Behind this cap lies a circuit board in the shoulder of a robot arm. A fitter must be able to open it in the field and close it again.

- It closes a round plastic collar, 78 mm outside. The collar's mouth has a rim of 72 mm bore, 6 mm deep; behind the rim the bore is 74.
- Leads and plugs stand up to 4.6 mm out of the collar's face.
- Free depth inside the collar near its wall: 20 mm.
- No screws may show, and no loose parts may get lost.
- Collar and cap vary by ±0.25 mm. A bead of sealant lies between them against rain.
- It should look like part of the white, rounded arm.
- 40 a year.

At 40 a year a mould makes no sense, and sintered PA12 is tough enough to snap. The cap is printed and painted.

Six tongues, 1 mm thick and about 9 mm wide, reach 9 mm into the collar. Their barbs measure 73 mm across, so each bends in by 0.5 mm to pass the 72 mm rim. The strain is 1.5 x 1 x 0.5 / 6.75² = 1.6%, which nylon bears for the few times that the cap comes off. At the 72 mm bore's edge the barbs start at 6.25 mm, behind a 6 mm rim. That quarter millimetre lets them latch when the prints vary, and the sealant takes up the play.

Outside, the cap is a 7.5 mm high disc with a 6.5 mm rounded edge. Its top is 1.5 mm thick, which leaves 6 mm inside for the leads. A small notch in the rim takes a blade to prise it off. The barbs' catching faces slope at 45°, from 6.05 mm deep at the tongue to 6.75 mm at the barb's edge, so prising pushes the tongues in. Faces at 90° to the pull would not do so, and prising would be likely to break the tongues.

The model, in CadQuery:

```python
"""Shoulder cap. Snaps into its collar on six tongues, on a bead of sealant. A blade in the notch prises it off, for which the barbs' catching faces slope at 45 degrees."""

import cadquery as cq

SEAM = 0.2
CAPS = {"Shoulder": 78, "Upper arm": 70, "Forearm": 63}
CAP_H = 7.5
CAP_WALL = 1.5
COLLAR_WALL, COLLAR_RIM, CAP_TONGUE, CAP_BARB, BARB_ROOM = 3, 6, 1, 0.5, 0.25  # the sealant under a cap takes up the room behind its barbs

name = "Shoulder"

d, length, catch = CAPS[name], COLLAR_RIM + 3, COLLAR_RIM + BARB_ROOM
skirt = d - 2 * (COLLAR_WALL + SEAM)
inside, barb = skirt - 2 * CAP_TONGUE, skirt + 2 * (SEAM + CAP_BARB)

cap = cq.Workplane("XY").circle(d / 2).extrude(CAP_H).faces(">Z").edges().fillet(CAP_H - 1)
hollow = cq.Workplane("XY").circle(inside / 2).extrude(CAP_H - CAP_WALL).faces(">Z").edges().fillet(3)
tongues = (
    cq.Workplane("XZ")
    .polyline([
        (inside / 2, 0),
        (skirt / 2, 0),
        (skirt / 2, SEAM - catch),
        (barb / 2, -catch - CAP_BARB),
        (skirt / 2 - 0.2, -length),
        (inside / 2, -length),
    ])
    .close()
    .revolve(360, (0, 0), (0, 1))
)
gaps = (
    cq.Workplane("XY", origin=(0, 0, -length))
    .polarArray(skirt / 2, 30, 360, 6)
    .rect(12, 0.38 * skirt)
    .extrude(length)
)
notch = cq.Workplane("XY", origin=(0, d / 2, 0)).rect(6, 2).extrude(0.8)

result = cap.cut(hollow).union(tongues).cut(gaps).cut(notch)
```
